Two of these, 14 mm apart, carry the plunger of a proportional gas valve so that it moves along its axis without rubbing. That makes 6,000 a year.

Taking the spring's centre as datum: the hub sits on a 7.97 mm stem and is clamped between faces of 11 mm diameter. The rim sits in a 25.8 mm bore and is clamped between rings of 23.8 mm bore.

The hub rises 1.1 mm from flat and works anywhere in that range, all day. Each spring may add at most 2 N/mm along the axis. Sideways it must be as stiff as possible, because the magnet pulls the plunger off centre with up to about 12 N and there is only 0.35 mm of room round it. The gas is dry air, nitrogen, argon or carbon dioxide.

Soft one way and stiff the other calls for thin, flat arms that run straight from hub to rim. I use 0.2 mm hard 301 strip, laser-cut and electropolished to clean up the edges.

Three arms, each 1.6 mm wide and about 16.6 long, pass beside the hub instead of radially, which gives them length. As beams fixed at both ends they come to 1.6 N/mm together; the give at their roots brings that to about 1.3. Across the axis the spring holds with over 1200 N/mm.

Plain bending at full lift is 3 x 190,000 x 0.2 x 1.1 / 16.6² = 455 MPa. The notches and side pull add to this, so life must be tested.

The slots begin 5.6 mm from the centre, just clear of the clamped hub. Bore and rim are ground in one holding to 8.00 and 25.78 mm, leaving 0.03 and 0.02 of play.

The model, in FreeCAD:

```python
"""Flat spring. Three straight arms: 1.3 N/mm along the axis, over 1200 N/mm across. Both springs lie the same way up."""

import math

import FreeCAD as App
import Part
from FreeCAD import Vector

STEM_BORE = 8
LEAF_T = 0.2
LEAF_D = 25.78
LEAF_ARMS, ARM_Y, ARM_W, ARM_ROOT_X, LEAF_SLOT_W, LEAF_WINDOW_D = 3, 7.1, 1.6, -7, 0.7, 23.4

Z = Vector(0, 0, 1)


def on_circle(r, y):
    """Point at height y on the right half of a circle about the origin."""
    return Vector(math.sqrt(r**2 - y**2), y, 0)


slot_y = ARM_Y - (ARM_W + LEAF_SLOT_W) / 2
outer_r = LEAF_WINDOW_D / 2
inner_r = outer_r - LEAF_SLOT_W
arm_top = ARM_Y + ARM_W / 2

# Each window runs from above one arm, along the rim, into the slot below the next arm
turn = App.Rotation(Z, 360 / LEAF_ARMS)
arm_tip = on_circle(outer_r, arm_top)
arm_root = Vector(-on_circle(inner_r, arm_top).x, arm_top, 0)
slot_outer = turn.multVec(on_circle(outer_r, slot_y + LEAF_SLOT_W / 2))
slot_inner = turn.multVec(on_circle(inner_r, slot_y - LEAF_SLOT_W / 2))
end_outer = turn.multVec(Vector(ARM_ROOT_X, slot_y + LEAF_SLOT_W / 2, 0))
end_mid = turn.multVec(Vector(ARM_ROOT_X - LEAF_SLOT_W / 2, slot_y, 0))
end_inner = turn.multVec(Vector(ARM_ROOT_X, slot_y - LEAF_SLOT_W / 2, 0))
inner_mid = (slot_inner + arm_root).normalize() * inner_r

outline = Part.Wire([
    Part.Arc(arm_tip, Vector(0, outer_r, 0), slot_outer).toShape(),
    Part.LineSegment(slot_outer, end_outer).toShape(),
    Part.Arc(end_outer, end_mid, end_inner).toShape(),
    Part.LineSegment(end_inner, slot_inner).toShape(),
    Part.Arc(slot_inner, inner_mid, arm_root).toShape(),
    Part.LineSegment(arm_root, arm_tip).toShape(),
])
window = Part.Face(outline).extrude(Vector(0, 0, LEAF_T))

# Round the two upright edges on the rim
corners = [e for e in window.Edges
           if abs(math.hypot(e.CenterOfMass.x, e.CenterOfMass.y) - outer_r) < 0.01]
window = window.makeFillet(0.25, corners)
windows = [window.rotated(Vector(0, 0, 0), Z, i * 360 / LEAF_ARMS) for i in range(LEAF_ARMS)]

spring = Part.makeCylinder(LEAF_D / 2, LEAF_T)
spring = spring.cut(Part.makeCylinder(STEM_BORE / 2, LEAF_T))
for w in windows:
    spring = spring.cut(w)

result = spring
Part.show(result)
```
